Two sprung bolts keep a 2.4 kg battery from sliding out of an underwater vehicle; with a jerk of three times its weight, each takes 35 N sideways. Distances are from the hull's axis: the battery's groove is 5.3 mm wide, with its floor at 50 mm and its lip at 53.9 mm, and the battery's nose arrives with a 30 degree ramp that must lift the bolt. The bolt slides in a barrel bored 6.8 mm from 54.2 to 69.5 mm and 4 mm from there to 77 mm; in the wide bore a spring of 5 mm inside diameter pushes the bolt inward from 69.5 mm. A 2 mm cross pin at 73.3 mm rides in the barrel's slots and is parked 3.9 mm higher to release; an M3 knob goes on outside. It runs flooded with salt and silt, and 3,000 are made a year.

Constant wetting and sliding call for stainless 316. Every surface is round, so it is turned, then cross-drilled for its pin and passivated.

- **Tip:** 4.8 mm across with a 30 degree cone, matching the battery's ramp at any angle of turn. Locked, it ends at 51 mm, so 2 mm of plain shank stands behind the lip. Parked, it clears the lip by 1 mm.
- **Collar:** 6.5 mm across. It guides the bolt in the barrel and carries the spring.
- **Spring seat:** a 4.7 mm length centres the spring, and its end meets the barrel's shoulder after 5 mm of lift. That stops the pull before the spring is crushed.
- **Stem:** 3.76 mm in the 4 mm bore. Clearances of 0.12 to 0.15 mm a side leave room for silt.
- **Outer end:** a shoulder at 77.5 mm gives the knob a firm seat before the M3 thread.

The model, in build123d:

```python
"""Lock plunger."""

from math import copysign, radians, sqrt, tan
from build123d import *

def outline(points, plane=Plane.XY):
    """A face bounded by lines and arcs; a positive radius turns left."""
    edges = []
    for a, b in zip(points[-1:] + points, points):
        start, end = Vector(a[:2]), Vector(b[:2])
        chord = end - start
        if len(b) == 3:
            rise = copysign(abs(b[2]) - sqrt(max(b[2] ** 2 - chord.length ** 2 / 4, 0)), b[2])
            edges.append(Edge.make_three_point_arc(start, (start + end) / 2 + Vector(chord.Y, -chord.X).normalized() * rise, end))
        elif chord.length > 1e-6:
            edges.append(Edge.make_line(start, end))
    face = Face(Wire(edges))
    return plane * (face if face.normal_at().Z > 0 else -face)


def backward(points):
    """The same run of lines and arcs, from its other end."""
    return [(*p[:2], *(-r for r in after[2:])) for p, after in zip(points, points[1:] + [()])][::-1]


def section(outside, inside=None):
    """Half the section of a turned piece."""
    return outline(outside + backward(inside or [(0, outside[0][1]), (0, outside[-1][1])]), Plane.XZ)


def cross_pin(y, z, radius, x0, x1):
    """A cylinder along X."""
    return Solid.make_cylinder(radius, abs(x1 - x0), Plane((min(x0, x1), y, z), z_dir=(1, 0, 0)))


def turned(profile, *holes):
    with BuildPart() as piece:
        revolve(section(*profile), Axis.Z)
        if holes:
            add(holes, mode=Mode.SUBTRACT)
    return piece.part


LOCK_TIP = 51
LOCK_LIFT = 5
LOCK_PIN_Z = 73.3
LOCK_RAMP = 30  # of the battery's nose and the plungers' tips, to the hull's axis: pushed home by hand, the battery lifts the plungers, wet or dry
LOCK_SPRING, LOCK_PIN_D = (58.5, 69.5), 2
LOCK_PLUNGER = ([(0.8, LOCK_TIP), (2.4, LOCK_TIP + 1.6 * tan(radians(LOCK_RAMP))), (2.4, 54.6), (3.25, 54.6), (3.25, LOCK_SPRING[0]), (2.35, LOCK_SPRING[0]), (2.35, LOCK_SPRING[1] - LOCK_LIFT), (1.88, LOCK_SPRING[1] - LOCK_LIFT),
                 (1.88, 77.5), (1.15, 77.5), (1.15, 78.6), (1.5, 78.6), (1.5, 83.1), (1.1, 83.5)], None)  # it runs flooded, with 0.12 to 0.15 a side for salt and silt

result = turned(LOCK_PLUNGER, cross_pin(0, LOCK_PIN_Z, LOCK_PIN_D / 2, -3, 3))
```
